A floor robot's brush roller is an aluminium tube, 40 mm outside and 36 inside, that turns at 1,000 rpm, and this part closes its undriven end and carries it on a spindle. Measured inward from the tube's end, the spindle's hexagon, 12 mm across flats, runs from 11.5 to 25.5 mm; its fixed bearing housing has a 28 mm neck that reaches 10 mm into the tube, and a 44 mm flange that begins 3 mm outside it. The end bears up to 25 N and hardly any torque, hair and grit must be kept from the bearings, and the roller, which staff take out by hand, must not go in the wrong way round: the driven end's hexagon is 13 mm. Yearly need: 2,000.

Hair winds toward any turning gap, so the plug makes the way to the bearings long. Its rim covers the tube's end and stops 1 mm short of the housing's flange. Behind it a recess, 12 mm deep from the tube's end, surrounds the housing's neck with less than 2 mm all round.

The hexagonal socket starts at the bottom of that recess and is 14 mm deep. At 12.2 mm across flats it slides over the 12 mm spindle but refuses the 13 mm one, so a reversed roller won't go in. It widens slightly toward its mouth, which helps both the mould and the hand.

Glass-filled nylon, moulded in one piece, gives the socket its shape without machining. A thin ring fits the tube's bore and is bonded there. A 2.5 mm web joins it to the hub, whose wall is about 2.8 mm at the hexagon's corners, and the socket's end is closed against dust.

The part in FreeCAD (millimetres):

```python
"""Idler plug."""

import math
import FreeCAD as App
import Part
from FreeCAD import Vector


def polar(radius, count, start=0):
    return [(radius * math.cos(a), radius * math.sin(a)) for k in range(count) for a in [math.radians(start + 360 * k / count)]]


TUBE_D = 40
TUBE_WALL = 2
IDLER_AF = 12


def turned(outline):
    """A ring or rod about z from its outline (radius, z)."""
    points = [Vector(r, 0, z) for r, z in outline]
    face = Part.Face(Part.makePolygon(points + points[:1]))
    return face.revolve(Vector(0, 0, 0), Vector(0, 0, 1), 360)


def hexagon(flats, z):
    points = [Vector(x, y, z) for x, y in polar(flats / math.sqrt(3), 6)]
    return Part.makePolygon(points + points[:1])


PLUG_FLANGE = 2
PLUG_DEPTH = 26


def end_plug(flats):
    r = TUBE_D / 2 - TUBE_WALL
    plug = turned([(15.9, PLUG_FLANGE), (TUBE_D / 2, PLUG_FLANGE), (TUBE_D / 2, 0), (r - 0.12, 0), (r - 0.25, -14), (r - 0.7, -14.5), (10, -14.5), (9.8, -PLUG_DEPTH - 2.5), (0, -PLUG_DEPTH - 2.5), (0, -12), (15.7, -12)])
    # the hexagon socket widens by 0.5 degrees a side towards its mouth
    widening = 2 * (PLUG_DEPTH - 12) * math.tan(math.radians(0.5))
    socket = Part.makeLoft([hexagon(flats + 0.2, -PLUG_DEPTH), hexagon(flats + 0.2 + widening, -12)], True, True)
    return plug.cut(socket)


result = end_plug(IDLER_AF)
Part.show(result)
```
